Under a pipe robot's deck, three upright cross frames carry the tracks. A pair of lengthwise members ties the front two frames together and stiffens the deck between them. Design that member.

- The frames' facing sides are 223 mm apart.
- The deck's underside is 74 mm above the frames' lower edge, where a flat belly plate closes the space.
- One M6 x 25 screw comes through each 12 mm frame, 36 mm above the lower edge.
- Two M6 countersunk screws come down through the 10 mm deck, 12 mm from each frame.
- When a track pushes against an obstacle, up to 825 N along the pipe can reach one member through a frame.
- The robot is lifted by hoist, so spare mass is unwelcome. The place is dusty and gets wiped down.

Six a year, with no dedicated tooling.

A flat lattice does this job: the push runs along its rails, and crossed bars keep the frames from leaning. I laser-cut it from 12 mm 6061 plate, drill it and anodise it. A bent sheet channel would be lighter but has no edge thick enough for an M6 thread.

The piece is 223 x 74 mm and fills the space between frames, deck and belly plate. Two openings, each crossed by 8 mm bars, leave rails of 9 mm at top and bottom. Their corners have a 2 mm radius.

The end posts are 24 mm wide because each takes a lengthwise M6 thread. That thread is 15 mm deep, and its drill goes on to 19.5 mm. In pull, 825 N on one M6 screw is 825 / 20.1 = 41 MPa.

The deck's threads stand in the same posts, 12 mm from each end. They stop well above the lengthwise holes.

The part in FreeCAD (millimetres):

```python
"""Girder, drawn lying flat: x runs forward from the rear one of its two frames, y up from the frames' lower edge, and z = 0 is the plate's middle."""

from math import hypot, radians, tan
import FreeCAD as App
import Part
from FreeCAD import Vector

PITCH = {3: 0.5, 4: 0.7, 5: 0.8, 6: 1, 8: 1.25, 10: 1.5}
STATIONS, PLATE_T, PIVOT_GAP = (200, 280, 515), 12, 1
FRAME_BOTTOM = 86
GIRDER_TIE_Z = 122
LATTICE_BAR = 8
LATTICE_RAIL = 12
FRAME_Y = [y - PLATE_T - PIVOT_GAP for y in STATIONS]
GIRDER_L = FRAME_Y[2] - FRAME_Y[1] - PLATE_T
GIRDER_SCREWS = (12, GIRDER_L - 12)
DECK_Z = 160
FRAME_H = DECK_Z - FRAME_BOTTOM


def drilled(place, way, d, depth):
    """A blind hole that ends in the drill's point."""
    point = d / 2 / tan(radians(59))
    hole = Part.makeCylinder(d / 2, depth, place, way)
    return hole.fuse(Part.makeCone(d / 2, 0, point, place + way * depth, way))


def tapped(place, way, size, depth):
    """A blind thread, drilled three pitches deeper."""
    hole = drilled(place, way, round(size - PITCH[size], 1), depth + 3 * PITCH[size])
    return hole.fuse(Part.makeCylinder(size / 2, depth, place, way))


def prism(points, radius):
    """A polygon through the plate's thickness, with all its corners rounded."""
    corners = [Vector(x, y, -PLATE_T / 2) for x, y in points]
    solid = Part.Face(Part.makePolygon(corners + corners[:1])).extrude(Vector(0, 0, PLATE_T))
    return solid.makeFillet(radius, [e for e in solid.Edges if e.BoundBox.ZLength > PLATE_T / 2])


def crossed_opening(width, height, bar, radius):
    """Four triangles that leave a cross of bars in a rectangle."""
    w, h, slant = width / 2, height / 2, hypot(width, height)
    dx, dy = bar * slant / height / 2, bar * slant / width / 2
    triangles = []
    for s in (-1, 1):
        triangles.append(prism([(s * dx, 0), (s * w, s * (dy - h)), (s * w, s * (h - dy))], radius))
        triangles.append(prism([(0, s * dy), (s * (w - dx), s * h), (s * (dx - w), s * h)], radius))
    return triangles


bay = (GIRDER_L - 4 * LATTICE_RAIL - LATTICE_BAR) / 2
girder = Part.makeBox(GIRDER_L, FRAME_H, PLATE_T, Vector(0, 0, -PLATE_T / 2))

cuts = []
for side in (-1, 1):
    centre = Vector(GIRDER_L / 2 + side * (bay + LATTICE_BAR) / 2, FRAME_H / 2, 0)
    for triangle in crossed_opening(bay, FRAME_H - 2 * LATTICE_RAIL + 6, LATTICE_BAR, 2):
        cuts.append(triangle.translated(centre))
for s in GIRDER_SCREWS:
    cuts.append(tapped(Vector(s, FRAME_H, 0), Vector(0, -1, 0), 6, 12))
for x, way in ((0, 1), (GIRDER_L, -1)):
    cuts.append(tapped(Vector(x, GIRDER_TIE_Z - FRAME_BOTTOM, 0), Vector(way, 0, 0), 6, 15))

result = girder.cut(cuts).removeSplitter()
Part.show(result)
```
